A robot's turret turns slightly more than one full turn. A loose dog on the fixed base ends that turn, and this part guides the dog.

Heights are from the base's machined pad, which is 253 × 51 mm and centred 269 mm from the turning axis.

- The dog has a foot 40 wide and 14 high, and a neck 24 thick above it. Both are 36 long, with square corners. It slides 66 mm each way from the middle, square to the radius, and must not lift out.
- A rubber pad 12 thick, 24 wide and 22 high is bonded in at each end of the travel, and takes the neck.
- The turret's striker sweeps past 39 mm above the pad. It pushes the neck from there up to the neck's top, at 75 mm.
- The base is grey iron, 40 mm thick beyond 88 mm from the pad's middle and 16 mm elsewhere.
- The dog pushes with up to 42 kN along its slide.
- 3,000 are needed a year.

The block must guide a sliding T, keep it down and pass 42 kN into grey iron. I mill it from 50 × 36 mm bar of 42CrMo4, 250 long.

A way 40.4 wide and 14.4 deep, cut from below, takes the foot. A narrower one of 24.4, cut from above, lets the neck through. The 8 mm lips left on each side hold the dog down. The upper way is 192 long, for the travel, the neck and two pads. The lower one ends 8 mm past the foot, so the neck always meets rubber first. Corners of 5 mm suit a 10 mm cutter.

Left at that, though, the lower way's corners would catch the foot's square ones after 8 − 5 + √(5² − 4.8²) = 4.4 mm. The full push squeezes the rubber further than that, and the foot would then wedge the 4.8 mm side walls apart. So each corner of the lower way is relieved: the same cutter runs 5 mm further along the slide there, and the foot lands flat on the way's end. That is 20.4 mm wide between the reliefs, and bears 42,000 / (20.4 × 14) = 147 MPa, which 42CrMo4 takes easily. Between a relief and the nearest dowel hole, 5.3 mm of steel is left.

Two 16 mm dowels carry the push: 42,000 / (2 × 201) = 104 MPa of shear if they share it. Their holes are reamed together with the base. Two M12 screws hold the block down. The striker pushes about 57 mm above the pad and the way's end holds the foot at about 7, so the dog tips, and its foot lifts the lips with 42 × (57 − 7) / 36 = 58 kN. That acts at the foot's rear edge, 92 − 36 = 56 mm from the middle, so the nearer screw takes 58 × 166 / 220 = 44 kN. Class 8.8 has only about that much preload, so the screws must be of class 12.9, with about 70 kN. All four stand 110 mm from the middle, where the iron is thick. The screw heads lie 1 mm below the top, clear of the striker.

CAD program (CadQuery, mm):

```python
"""Stop block. The origin is on the turning axis, 182 mm below the base's pad; X runs along the slide and Z up."""

import cadquery as cq

CLEAR = {3: 3.4, 4: 4.5, 5: 5.5, 6: 6.6, 8: 9, 10: 11, 12: 13.5, 16: 17.5, 20: 24}

BASE_TOP = 180
STOP_Z, DOG_Y = BASE_TOP + 2, 269
DOG_SCREWS, DOG_DOWELS = [(-110, 12), (110, 12)], [(-110, -12), (110, -12)]  # from the middle of the slide
DOG_HALF, DOG_NECK, DOG_FOOT, DOG_TRAVEL, DOG_PAD, DOG_PLAY = 18, 24, 14, 66, 12, 0.4
STOP_BLOCK = (250, 50, 36)
RELIEF = 5  # the cutter's radius, and how far it runs past the end of the foot's way at each corner
RELIEF_Y = (40 + DOG_PLAY) / 2 - RELIEF  # from the middle of the slide to the cutter's path along either side wall

base = cq.Workplane("XY", origin=(0, DOG_Y, STOP_Z))

# way for the foot
foot = base.rect(2 * (DOG_TRAVEL + DOG_HALF + 8), 40 + DOG_PLAY).extrude(DOG_FOOT + DOG_PLAY)

# both side walls, with the reliefs at their ends, so that the foot's square corners never catch
reliefs = (
    base.pushPoints([(0, -RELIEF_Y), (0, RELIEF_Y)])
    .slot2D(2 * (DOG_TRAVEL + DOG_HALF + 8 + RELIEF), 2 * RELIEF)
    .extrude(DOG_FOOT + DOG_PLAY)
)

# way for the neck
neck = (
    base.workplane(offset=DOG_FOOT)
    .rect(2 * (DOG_TRAVEL + DOG_HALF + DOG_PAD), DOG_NECK + DOG_PLAY)
    .extrude(STOP_BLOCK[2] - DOG_FOOT)
    .edges("|Z")
    .fillet(5)
)

stop = (
    base.box(*STOP_BLOCK, centered=(True, True, False))
    .cut(foot)
    .cut(reliefs)
    .cut(neck)
    # screws and their heads
    .faces(">Z")
    .workplane(origin=(0, DOG_Y, 0))
    .pushPoints(DOG_SCREWS)
    .cboreHole(CLEAR[12], 19, STOP_BLOCK[2] - 23)
    # dowels
    .faces(">Z")
    .workplane(origin=(0, DOG_Y, 0))
    .pushPoints(DOG_DOWELS)
    .hole(16)
)

result = stop
```
